The job is to line a stator slot so that enamelled wire at 310 V never touches the steel, with at least 3 mm of creepage from wire to core at both ends.

The core is 55 mm long. Seen along the shaft, the slot starts 31.5 mm from the axis, 8.6 wide, and widens evenly to 15.0 at 43.5, where its corners have R1.5. Toward the bore it opens through a 2.6 mm mouth, which a winding needle must pass. The insulators on the core's ends have the same slot outline.

After winding, a closing strip 7.8 wide and 0.5 thick slides in along the slot, just behind the mouth, and must leave no bare steel beside it. Varnish then bonds everything. Copper needs the space, so stay thin. Twelve go in each motor, 120,000 a year.

A thin film that follows the slot wall costs the least copper space. Polyester 0.25 mm thick is cut flat on a steel-rule die and folded hot over a form of the slot.

It is 61 mm long, so it stands 3 mm out of the core at each end. A leak must climb those 3 mm and cross the 0.25 mm edge, which meets the 3 mm asked.

The film does not stop at the tooth tips. It folds under them in two lips, each about 3 mm wide, that end level with the sides of the 2.6 mm mouth. The needle still passes, and the closing strip laps the lips from behind, so no straight way is left from wire to tooth tip. The folds at the yoke follow the slot's R1.5, and those at the lips have R0.5 outside.

CAD program (build123d, mm):

```python
"""Slot liner."""

import functools
import math
from build123d import *

SHEET_T, SHEETS = 0.5, 110
STACK_L = SHEET_T * SHEETS
SLOTS = 12
HALF_PITCH = 180 / SLOTS
TOOTH_W, SLOT_MOUTH = 8, 2.6
SLOT_TOP, SLOT_BOTTOM, SLOT_R = 31.5, 43.5, 1.5     # from the axis, along the slot's middle
LINER_T, LINER_PROUD, LIP_R = 0.25, 3, 0.5


def lean(height, angle):
    """How far a face with that draft leans over that height."""
    return height * math.tan(math.radians(angle))


def outline(*corners, plane=Plane.XY):
    """A sketch through corners (u, v), or (u, v, radius) where they are rounded."""
    with BuildSketch(plane) as sketch:
        Polygon(*[corner[:2] for corner in corners], align=None)
        for radius in sorted({corner[2] for corner in corners if len(corner) > 2}):
            places = [corner[:2] for corner in corners if corner[2:] == (radius,)]
            fillet([v for v in sketch.vertices() if any(math.dist((v.X, v.Y), place) < 1e-4 for place in places)], radius)
    return sketch.sketch


def slot_half_width(depth):
    """Between parallel teeth, at that distance from the axis."""
    return lean(depth, HALF_PITCH) - TOOTH_W / 2 / math.cos(math.radians(HALF_PITCH))


def liner_corners():
    """Half the liner's outside, which lies on the slot's walls: the lip's end, and the corners at tooth tip and yoke."""
    return [(SLOT_TOP, SLOT_MOUTH / 2), (SLOT_TOP, slot_half_width(SLOT_TOP), LIP_R), (SLOT_BOTTOM, slot_half_width(SLOT_BOTTOM), SLOT_R)]


@functools.cache
def make_slot_liner():
    _, tip, yoke = liner_corners()
    outside = outline(*[(x, -y, r) for x, y, r in (tip, yoke)], yoke, tip)
    with BuildPart() as liner:
        with BuildSketch():
            add(outside)
            offset(outside, amount=-LINER_T, mode=Mode.SUBTRACT)
            with Locations((SLOT_TOP, 0)):
                Rectangle(4 * LINER_T, SLOT_MOUTH, mode=Mode.SUBTRACT)
        extrude(amount=STACK_L / 2 + LINER_PROUD, both=True)
    return liner.part


result = make_slot_liner()
```
